One side of a prosthetic forearm is driven by the elbow's output hub. Design the link from that hub to the forearm frame; it also has to stop the joint.

Datum: elbow axis, x along the forearm, z toward its front. The hub face is 33 mm across, with a 9.96 mm spigot and eight M3 threads on 24.4 mm, the first on x. The frame's side is flush with the hub face. It has M4 threads at x = 55.5 and 65, and 3 mm dowels at x = 48.2 and 72.3, all at z = −19. The dowel holes are reamed through link and frame together at assembly, with both screwed up on a mandrel through the elbow bores of the two sides. The forearm shell's M3 screw needs a thread at (38.5, −14).

A fixed stop arc, 21.3 to 23.8 mm from the axis, stands 2.8 mm proud of the hub face. With the arm straight it leaves −72 to 153 degrees free, counted from x toward z. Travel is 0 to 135 degrees.

There is 3.1 mm of room outside the hub face. Peak torque: 14.2 N m. Two a year.

Hub and frame lie in one plane, so a flat 3 mm plate joins them and fits the 3.1 mm space. The profile is laser-cut; the holes are machined afterwards, because they set the forearm's alignment. The program shows the two dowel holes finished, but they are left out until assembly and reamed there with the frame's.

The plate tapers from a 17 mm radius at the hub to 7.5 mm at the far end. At the first dowel hole it is about 18 mm deep, and the full 14.2 N m gives 14,200 / 137 = 104 MPa, low for 7075-T6.

Free arc less travel is 225 − 135 = 90 degrees, so a lobe of 23.8 mm radius spans −72 to 18 degrees. Its two shoulders meet the ends of the stop arc. Elsewhere the edge passes inside the arc. A stop at full torque presses with 14.2 / 0.0226 = 630 N.

Hub and frame screws are countersunk, to stay within the room.

CAD program (CadQuery, mm):

```python
"""Drive cheek. The origin lies on the elbow axis, in the forearm's middle plane; the hub face is at y = -31.5, and the plate lies outside it, toward -Y."""

from math import acos, atan2, cos, degrees, hypot, radians, sin
import cadquery as cq


def polar(radius, angle, centre=(0, 0)):
    return centre[0] + radius * cos(radians(angle)), centre[1] + radius * sin(radians(angle))


def link(plane, start, end, thickness):
    """Two circles (u, v, radius), joined by their two tangents."""
    (u0, v0, r0), (u1, v1, r1) = start, end
    heading = degrees(atan2(v1 - v0, u1 - u0))
    lean = degrees(acos((r0 - r1) / hypot(u1 - u0, v1 - v0)))
    return (
        cq.Workplane(plane)
        .moveTo(*polar(r0, heading - lean, (u0, v0)))
        .lineTo(*polar(r1, heading - lean, (u1, v1)))
        .threePointArc(polar(r1, heading, (u1, v1)), polar(r1, heading + lean, (u1, v1)))
        .lineTo(*polar(r0, heading + lean, (u0, v0)))
        .threePointArc(polar(r0, heading + 180, (u0, v0)), polar(r0, heading - lean, (u0, v0)))
        .close()
        .extrude(-thickness)
    )


CLEARANCE = {2: 2.4, 2.5: 2.9, 3: 3.4, 4: 4.5, 5: 5.5}
LEAD_IN = 0.3


def countersunk(part, thread):
    return part.cskHole(CLEARANCE[thread], 2.24 * thread, 90)


def ream(part, d):
    """A reamed hole has a lead-in."""
    return part.cskHole(d, d + 2 * LEAD_IN, 90)


CHEEK_AT = 31.5
CHEEK_THICKNESS = 3
GEAR_SCREWS = 8
HUB_SCREW_R = 12.2
HUB_BORE = 10
STOP_R, CHEEK_SHOULDERS = 23.8, (-72, 18)
SHELL_SCREW = (38.5, -14)
CHEEK_POINTS, CHEEK_PINS, CHEEK_PIN_D = [(x, -19) for x in (55.5, 65)], [(x, -19) for x in (48.2, 72.3)], 3

# Outer face, with (x, z) coordinates; the plate and its holes run toward +Y.
plane = cq.Plane(origin=(0, -CHEEK_AT - CHEEK_THICKNESS, 0), xDir=(1, 0, 0), normal=(0, -1, 0))

hub, elbow, tip = (0, 0, 17), (30, -15, 10), (70, -17.5, 7.5)
cheek = link(plane, hub, elbow, CHEEK_THICKNESS).union(link(plane, elbow, tip, CHEEK_THICKNESS))

# Elbow stop: a sector between the shoulders
first, last = CHEEK_SHOULDERS
stop = (
    cq.Workplane(plane)
    .lineTo(*polar(STOP_R, first))
    .threePointArc(polar(STOP_R, (first + last) / 2), polar(STOP_R, last))
    .close()
    .extrude(-CHEEK_THICKNESS)
)
cheek = cheek.union(stop)

cheek = countersunk(cheek.pushPoints(CHEEK_POINTS), 4)
cheek = cheek.pushPoints([SHELL_SCREW]).hole(3)
cheek = ream(cheek.pushPoints(CHEEK_PINS), CHEEK_PIN_D)
cheek = ream(cheek.pushPoints([(0, 0)]), HUB_BORE)
cheek = countersunk(cheek.pushPoints([polar(HUB_SCREW_R, 360 * k / GEAR_SCREWS) for k in range(GEAR_SCREWS)]), 3)

result = cheek
```
